A cover is needed for the fan at the rear of a motor, to guide its air forward over the frame's fins and keep the 12 mm test finger out. From the frame's rear face, the fan's blades end at 68 mm; the fan is 152 mm across. Three lugs at a radius of 90.9 mm carry M5 threads, 14 mm behind that face and 120° apart, one of them at the top. The fan draws its air in from behind. The part stands in dusty halls, is washed down and gets knocked; 3,000 a year are wanted.

One drawn cup does all of this without a seam. It is 185 mm across outside and 81 mm deep, in DC01 sheet 1.5 mm thick, which takes knocks. A plain cup of that size needs a blank of about 307 mm, 1.66 times its diameter, so one stroke is enough. The end slopes into the wall, with outer radii of 10 and 20 mm that let the sheet flow.

The inside is 182 mm across and slips over the lugs with 0.1 mm to spare. The end stands 11.5 mm behind the blades, which leaves the air room to spread.

The grille has 120 holes of 7.5 mm at a pitch of 10 mm. They are too small for the test finger and open about 5,300 mm². Grille and the three 5.5 mm screw holes are pierced after drawing, so they stay round. Paint protects the steel outside. It is sprayed on when the motor is assembled, so the cup's inside stays bare and would rust when washed down. Before it is fitted, the cup must be dip-primed all over, about 0.02 mm thick, which still leaves 0.08 mm at the lugs.

The model, in FreeCAD:

```python
"""Cowl. z = 0 is the outside of its end; z runs forward to its mouth at the frame's rear face, z = 81.

The motor's top is toward -y. FRAME_END and COWL_SCREW_AT count from the face of the motor's front flange.
"""

import math

import FreeCAD as App
import Part
from FreeCAD import Vector

FRAME_END = 240
COWL_R, COWL_L, COWL_T, COWL_CONE, COWL_SCREW_AT, COWL_SCREWS = 92.5, 81, 1.5, (74, 20), 254, (90, 210, 330)
GRILLE = [(10 * i, 10 * j) for i in range(-6, 7) for j in range(-6, 7) if 0 < i * i + j * j < 38]
GRILLE_HOLE = 7.5  # too small for a finger


def radial(r, height, angle=0):
    """A place on a shaft or shell: z points outward, x along the axis."""
    turn = App.Placement(Vector(0, 0, 0), App.Rotation(Vector(0, 0, 1), angle))
    return turn * App.Placement(Vector(r, 0, height), App.Rotation(Vector(0, 1, 0), 90))


def corner_arc(before, corner, after, radius):
    """The arc that rounds a corner between two straight lines."""
    a = (before - corner).normalize()
    b = (after - corner).normalize()
    half = a.getAngle(b) / 2
    reach = radius / math.tan(half)
    middle = (a + b).normalize() * (radius / math.sin(half) - radius)
    return Part.Arc(corner + a * reach, corner + middle, corner + b * reach)


def cowl_form(inset, high=COWL_L):
    """The cowl's outer (inset 0) or inner form; its end lies on z = 0."""
    (flat, rise), lean = COWL_CONE, 0.4 * inset
    p1 = Vector(0, 0, inset)
    p2 = Vector(flat - lean, 0, inset)
    p3 = Vector(COWL_R - inset, 0, rise + lean)
    p4 = Vector(COWL_R - inset, 0, high)
    p5 = Vector(0, 0, high)
    lower = corner_arc(p1, p2, p3, 10 - inset)
    upper = corner_arc(p2, p3, p4, 20 - inset)
    outline = [
        Part.LineSegment(p1, lower.StartPoint),
        lower,
        Part.LineSegment(lower.EndPoint, upper.StartPoint),
        upper,
        Part.LineSegment(upper.EndPoint, p4),
        Part.LineSegment(p4, p5),
        Part.LineSegment(p5, p1),
    ]
    face = Part.Face(Part.Wire([curve.toShape() for curve in outline]))
    return face.revolve(Vector(0, 0, 0), Vector(0, 0, 1), 360)


COWL_HOLES = [radial(COWL_R, FRAME_END + COWL_L - COWL_SCREW_AT, -angle) for angle in COWL_SCREWS]

cowl = cowl_form(0).cut(cowl_form(COWL_T))
cowl = cowl.cut([Part.makeCylinder(GRILLE_HOLE / 2, 4 * COWL_T, Vector(x, y, -2 * COWL_T)) for x, y in GRILLE])
screw_hole = Part.makeCylinder(2.75, 4 * COWL_T, Vector(0, 0, -2 * COWL_T))
cowl = cowl.cut([screw_hole.transformed(place.toMatrix()) for place in COWL_HOLES])

result = cowl
Part.show(result)
```
